- Closes the outer side of a floor robot's swinging wheel arm and forms its outer pivot.
- Datum: pivot axis (0, 0), wheel axle at (62, 0), heights z from the arm's inner face.
- Gear case: ends at z 7. Its outline wraps circles of radius 14.5 at the pivot, 18.5 at the axle and 12.1 at (8.5, 8.5). A 1 mm deep lap runs 1 mm inside it.
- Case screw holes for 2.2 mm screws: (14, -11.4), (28, 16.6), (50, -14.7), from z 4.
- Gears reach z 11.2. Their 2 mm steel pins, fixed in the case, reach z 12.8 at (8.5, 8.5), (22.4, 1.4) and (41.3, 1.8). Stalled, they push with about 7, 11 and 39 N.
- Pivot hole: 8.3 mm, in a wall from z 15.2 to 17; about 15 N.
- A 23 N spring hooks on the case's post at (-9.4, 25.3), which ends at z 11.5 and needs closing off.
- Elsewhere, room to z 14.7.
- Greased inside, dusty outside. 300,000 a year.

Three pins set in one moulding must also enter this one, and both shrink. Over the 33.5 mm between the outer pins I expect about 0.14 mm of scatter, to be tested. Three round seats could not take that up.

- The third pin carries most, so it alone gets a round seat, 1.98 mm.
- The other two seats are slots, 1.98 x 2.3 mm, that point at the third. They give (2.3 - 2) / 2 = 0.15 mm each way, while their flanks still hold the pins sideways. The price is a slightly looser mesh at the slots' ends.
- Glass-filled nylon, injection moulded, keeps the seats stiff under the tooth load.
- The outer wall is 2 mm thick. The pin bosses rise to z 14, inside the room given.
- An 8 mm trunnion forms the pivot, cored to a wall of about 1.8 mm. Its shoulder stops 0.3 mm short of the bay's wall.
- A lip fits the case's lap, and a flat horn closes the spring's post.

The part in FreeCAD (millimetres):

```python
"""Left gear cover."""

import math
import FreeCAD as App
import Part
from FreeCAD import Vector

WALL = 2
DRAFT = 0.6
SMALL_PILOT = 1.7
TYRE_D = 70
PIVOT_Z = 43
ARM_LENGTH = 62
DROP = 26
ARM_X, ARM_SEAM, ARM_W = 130, 7, 13.5
BARREL_D = 28.6
TRUNNION_D = 8
HORN_R = 27
HORN_LEAN = 13
COAMING = (102.5, 147, -74.5, 43.5)  # wall round the wheel bay
CASE_SCREWS = [(14, -11.4), (28, 16.6), (50, -14.7)]  # along and above the arm
MOTOR_PINION, FIRST_WHEEL = (0.5, 12, 0.3), (0.5, 36, -0.3)
FIRST_PINION, SECOND_WHEEL = (0.6, 14, 0.3), (0.6, 38, -0.3)
SECOND_PINION, THIRD_WHEEL = (0.7, 14, 0.3), (0.7, 40, -0.3)
THIRD_PINION, OUTPUT_WHEEL = (0.8, 14, 0.3), (0.8, 38, -0.3)
PIN_D = 2
GEAR_FROM = 2.3
GEAR_L = 8.9
PIN_SEAT = PIN_D - 0.02
PIN_ROOF = 13.4
PIN_CAP = 14
PIN_SLOT = 2.3  # in a wheel arm's cover only the third gear's pin has a round seat; the other two seats are slots of this length that point at it
sin = lambda degrees: math.sin(math.radians(degrees))
cos = lambda degrees: math.cos(math.radians(degrees))
tan = lambda degrees: math.tan(math.radians(degrees))


def polar(radius, degrees, centre=(0, 0)):
    return centre[0] + radius * cos(degrees), centre[1] + radius * sin(degrees)


def heading(a, b):
    return math.degrees(math.atan2(b[1] - a[1], b[0] - a[0]))


def apex(a, from_a, b, from_b, side):
    """The point at those distances from a and b, on the left (1) or right (-1) of the line."""
    span = math.dist(a, b)
    return polar(from_a, heading(a, b) + side * math.degrees(math.acos((from_a**2 + span**2 - from_b**2) / (2 * from_a * span))), a)


def centres(pinion, wheel):
    return pinion[0] * (pinion[1] + wheel[1]) / 2


ARM_ANGLE = math.degrees(math.asin((PIVOT_Z - TYRE_D / 2 + DROP) / ARM_LENGTH))  # below level, hanging
HORN_HEADING = 90 - HORN_LEAN + ARM_ANGLE
HORN = polar(HORN_R, HORN_HEADING)
FIRST_AT = polar(centres(MOTOR_PINION, FIRST_WHEEL), 45)
SECOND_AT = polar(centres(FIRST_PINION, SECOND_WHEEL), -27, FIRST_AT)
AXLE_AT = (ARM_LENGTH, 0)
THIRD_AT = apex(SECOND_AT, centres(SECOND_PINION, THIRD_WHEEL), AXLE_AT, centres(THIRD_PINION, OUTPUT_WHEEL), 1)
ARM_PINS = [FIRST_AT, SECOND_AT, THIRD_AT]
ARM_OUTLINE = [(0, 0, BARREL_D / 2 + 0.2), (*AXLE_AT, 18.5), (*FIRST_AT, 12.1)]
HORN_OUTLINE = [(*polar(10, HORN_HEADING), 6.5), (*HORN, 3)]


def wrap(circles, z, inset=0):
    """The wire that a band makes round circles (x, y, radius), listed anticlockwise."""
    following = circles[1:] + circles[:1]
    normals = [heading(a, b) - math.degrees(math.acos((a[2] - b[2]) / math.dist(a[:2], b[:2]))) for a, b in zip(circles, following)]
    edges = []
    for k, (a, b) in enumerate(zip(circles, following)):
        start, sweep = normals[k - 1], (normals[k] - normals[k - 1]) % 360
        edges.append(Part.makeCircle(a[2] - inset, Vector(a[0], a[1], z), Vector(0, 0, 1), start, start + sweep))
        leave = Vector(*polar(a[2] - inset, normals[k], a), z)
        arrive = Vector(*polar(b[2] - inset, normals[k], b), z)
        edges.append(Part.makeLine(leave, arrive))
    return Part.Wire(edges)


def drafted(circles, z0, z1, inset=0, draft=DRAFT):
    """A prism that has the outline at z0 and narrows toward z1."""
    outline = wrap(circles, z0, inset)
    if not draft:
        return Part.Face(outline).extrude(Vector(0, 0, z1 - z0))
    return Part.makeLoft([outline, wrap(circles, z1, inset + (z1 - z0) * tan(draft))], True, True)


def cylinder(at, d, z0, z1):
    return Part.makeCylinder(d / 2, z1 - z0, Vector(at[0], at[1], z0))


def posts(places, d, root, tip):
    """Round bosses that measure d at the tip."""
    height = root - tip
    return [Part.makeCone(d / 2, d / 2 + height * tan(DRAFT), height, Vector(x, y, tip)) for x, y in places]


def bores(places, d, mouth, floor, lead=0.3):
    """Holes with a lead-in at the mouth."""
    return [Part.makeCone(d / 2 + lead, d / 2, lead, Vector(x, y, mouth)).fuse(cylinder((x, y), d, mouth + lead, floor)) for x, y in places]


def pin_slot(at, mouth, floor, lead=0.15):
    """A blind slot with a lead-in; its flanks hold a pin against the tooth load."""
    ends = [polar((PIN_SLOT - PIN_SEAT) / 2, heading(at, THIRD_AT) + half, at) for half in (0, 180)]
    outline = [(*end, PIN_SEAT / 2) for end in ends]
    flared = [(*end, PIN_SEAT / 2 + lead) for end in ends]
    return drafted(flared, mouth, mouth + lead, draft=45).fuse(drafted(outline, mouth + lead, floor, draft=0))


def gear_cover():
    inner, pin_mouth = ARM_W - WALL, GEAR_FROM + GEAR_L + 0.1

    cover = drafted(ARM_OUTLINE, ARM_SEAM, ARM_W)
    cover = cover.fuse(drafted(HORN_OUTLINE, inner, ARM_W, draft=0)).removeSplitter()
    cover = cover.fuse(drafted(ARM_OUTLINE, ARM_SEAM - 0.9, ARM_SEAM + 1, 1.1, 0)).removeSplitter()
    cover = cover.cut(drafted(ARM_OUTLINE, ARM_SEAM - 1, inner, WALL))

    bosses = posts(CASE_SCREWS, 4.4, ARM_W - 1, 4)
    bosses += [cylinder(at, 5, pin_mouth, PIN_CAP) for at in ARM_PINS]
    bosses.append(cylinder((0, 0), TRUNNION_D + 3, ARM_W - 1, COAMING[1] - 2.1 - ARM_X))
    bosses.append(cylinder((0, 0), TRUNNION_D, ARM_W - 1, COAMING[1] + 0.5 - ARM_X))
    cover = cover.multiFuse(bosses).removeSplitter()

    holes = bores(CASE_SCREWS, SMALL_PILOT, 4, inner - 1)
    holes += bores([THIRD_AT], PIN_SEAT, pin_mouth, PIN_ROOF, 0.15)
    holes += [pin_slot(at, pin_mouth, PIN_ROOF) for at in (FIRST_AT, SECOND_AT)]
    core_r, core_h = (TRUNNION_D - 3.6) / 2, COAMING[1] - 1.3 - ARM_X - inner
    holes.append(Part.makeCone(core_r, core_r - core_h * tan(DRAFT), core_h, Vector(0, 0, inner)))
    for hole in holes:
        cover = cover.cut(hole)
    return cover.removeSplitter()


result = gear_cover()
Part.show(result)
```
